A plastic visor lies on a nest while screws are driven into it. An air cylinder at each end pushes a jaw against it; the jaw must also stop that end from lifting.

Datum: the front face of the cylinder's moving plate, on its axis, level with the visor's underside. The plate is 48 wide, from z -13 to 13, with M4 threads at (±6, -6), 8 deep.

The visor is 8 thick. Its end face is 37 away when the cylinder is drawn back, and straight from 20 on one side of the axis to 56 on the other. The cylinder can travel 25 and pushes with up to 136 N. Operators lay the visor in from above, up to 3.5 mm off. A boss on its top begins 19 in from the end.

The visor's visible surface must not be marked. Sixty jaws a year.

Pushing and holding down need an L-shape: a face for the visor's end, and a lip over its top. Acetal is softer than metal and slides well, so it doesn't scratch. At this number the jaw is milled from the side, and the corner under the lip is squared from the front.

The face is 17 in front of the plate. It meets the visor after 20 mm, which leaves 5 mm of the cylinder's travel to keep pressing.

The lip reaches 10 mm beyond the face. Open, it is still 10 mm from the visor, so a badly laid one drops past it. Closed, it ends 9 mm before the boss. It runs 0.4 mm above the visor, and its tip is bevelled to ride over.

The width of 40 uses the straight part of the end. Pressure is 136 / (40 x 8) = 0.4 MPa. The M4 heads are sunk 7 mm into the face.

The model, in build123d:

```python
"""Clamp jaw. x points at the visor and z up; the brief's datum lies at (11, 0, 50)."""

from build123d import *

UP = (0, 0, 1)
RIGHT = (1, 0, 0)
SIDES = (-1, 1)
CLEAR = {3: 3.4, 4: 4.5, 5: 5.5, 6: 6.6, 8: 9}
COUNTERBORE = {3: 6.5, 4: 8, 5: 10, 6: 11, 8: 15}
BAR_H = 36
NEST_T = 14
WORK_L = 420
WORK_T = 8
WORK_Z = BAR_H + NEST_T
CLAMP_X = 258
CLAMP_STROKE = 20
CLAMP_PLATE_T = 8


def spot(point, way=UP, x=None):
    """A place whose z axis points along way."""
    return Plane(origin=point, x_dir=x, z_dir=way).location


def on_side(points, x, way=RIGHT):
    return [spot((x, y, z), way) for y, z in points]


def bored(d, depth, spots):
    """Flat-bottomed or through holes."""
    with Locations(*spots):
        Cylinder(d / 2, depth, align=(Align.CENTER, Align.CENTER, Align.MAX), mode=Mode.SUBTRACT)


def counterbored(size, depth, sink, spots):
    bored(CLEAR[size], depth, spots)
    bored(COUNTERBORE[size], sink, spots)


def outline(points, plane=Plane.XY, radius=0):
    with BuildSketch(plane, mode=Mode.PRIVATE) as shape:
        turn = sum(a[0] * b[1] - b[0] * a[1] for a, b in zip(points, [*points[1:], points[0]]))
        Polygon(*(points if turn > 0 else points[::-1]), align=None)
        if radius:
            fillet(shape.vertices(), radius)
    return shape.sketch


CLAMP_JAW_SCREWS = [(s * 6, WORK_Z - 6) for s in SIDES]

back, face, lip = 3 + CLAMP_PLATE_T, CLAMP_X - WORK_L / 2 - CLAMP_STROKE, WORK_Z + WORK_T + 0.4
with BuildPart() as jaw:  # its lip reaches over the work
    extrude(outline([(back, BAR_H + 1), (face, BAR_H + 1), (face, lip), (face + 8, lip), (face + 10, lip + 1), (face + 10, lip + 5), (face + 4, lip + 10), (back, lip + 10)], Plane.XZ), amount=20, both=True)
    counterbored(4, face - back, 7, on_side(CLAMP_JAW_SCREWS, face))

result = jaw.part
```
